The two supports of a winch drum are bolted to a floor and need holding together at the top by a pair of these, 6,000 a year. Measured from the drum's axis and the middle between the supports, each support has an ear with its outer face 89 mm out and an M6 screw at 90 mm radius; the ear reaches 8 mm beyond the screw, whose head, up to 5.3 mm in radius, lies on the drum's side. At one end a 4 mm bracket eye is clamped under the same nut, and an oblique rope pull spreads the supports with about 1.4 kN on each bar, outdoors in the wet.

The load is a pull between two outer faces, so the part is a round bar with a tab turned down over each ear. Its axis runs 20 mm outside the screws, which leaves 4 mm or more over the ears and room for the screw heads.

That offset bends the bar: 1,400 N x 20 mm on a 14 mm round gives 104 MPa, plus 9 MPa of direct pull. The tabs are 5 mm thick and 15 mm wide. At their root, 12 mm from the screw, they would see 270 MPa if the screw alone carried the load; the ear's edge bears nearer the root and lowers that.

I forge it in C45 with one flat parting and 5° of draft. The tabs have 1.8 mm of stock and are milled on both faces, so the supports stand at a true distance and nut and bracket sit flat. It is drilled 6.6 mm and zinc plated.

The part in OpenSCAD (millimetres):

```openscad
// Tie bar. The origin is the middle of the bar's own axis, 110 mm out from the drum's; x runs along the bar, y away from the drum.

$fn = 96;

CLEAR = 6.6;  // M6 clearance holes
SUPPORT_AT = 78;
EAR_T = 11;
SEAT_CUTTER = 6;
BAR_D = 14;
BAR_W = 15;
BAR_RISE = 20;
TAB_T = 5;
TAB_END = 8;
BAR_DRAFT = 5;
FORGE_STOCK = 1.8;
TAB_AT = SUPPORT_AT + EAR_T;
eps = 0.01;

// Quarter arc from the top of the circle round to its +x side
function quarter(centre, r) =
    [for (i = [0 : $fn / 4]) let (a = 90 - i * 360 / $fn) centre + r * [cos(a), sin(a)]];

// Convex profile, true size at z = 0, drafted towards z = -h and z = h; negative draft widens
module drafted(h, draft) {
    for (s = [-1, 1])
        hull() {
            linear_extrude(eps, center = true) children();
            translate([0, 0, s * (h - eps / 2)])
                linear_extrude(eps, center = true)
                    offset(delta = -h * tan(draft)) children();
        }
}

module bar() {
    rotate([0, 90, 0])
        rotate_extrude()
            intersection() {
                hull()
                    for (s = [-1, 1])
                        translate([0, s * SUPPORT_AT]) circle(d = BAR_D);
                translate([0, -SUPPORT_AT - BAR_D])
                    square([BAR_D, 2 * (SUPPORT_AT + BAR_D)]);
            }
}

module head() {
    inner = TAB_AT - FORGE_STOCK;
    outer = TAB_AT + TAB_T + FORGE_STOCK;
    low = -BAR_RISE - TAB_END;
    root = SUPPORT_AT - 4;

    difference() {
        drafted(BAR_W / 2, BAR_DRAFT)
            polygon(concat(
                [[root, low], [root, 4]],
                quarter([outer - 11, 4 - 11], 11),
                [[outer, low]]
            ));
        // hollow of the elbow, widening with the draft
        drafted(BAR_W / 2 + 1, -BAR_DRAFT)
            polygon(concat(
                [[root - 1, low - 1], [root - 1, -4]],
                quarter([inner - 3, -4 - 3], 3),
                [[inner, low - 1]]
            ));
    }
}

module tie_bar_forging() {
    bar();
    for (m = [0, 1])
        mirror([m, 0, 0]) head();
}

module seat() {
    translate([0, -BAR_RISE - 7, 0])
        linear_extrude(2 * BAR_W, center = true)
            offset(r = SEAT_CUTTER / 2)
                offset(delta = -SEAT_CUTTER / 2)
                    square([2 * TAB_AT, 2 * BAR_RISE - 2], center = true);
}

module end_faces() {
    for (s = [-1, 1])
        translate([s * (TAB_AT + TAB_T + 5), 0, 0])
            cube([10, 4 * BAR_RISE, 2 * BAR_W], center = true);
}

module bolt_holes() {
    translate([0, -BAR_RISE, 0])
        rotate([0, 90, 0])
            cylinder(d = CLEAR, h = 3 * TAB_AT, center = true);
}

difference() {
    tie_bar_forging();
    seat();
    end_faces();
    bolt_holes();
}
```
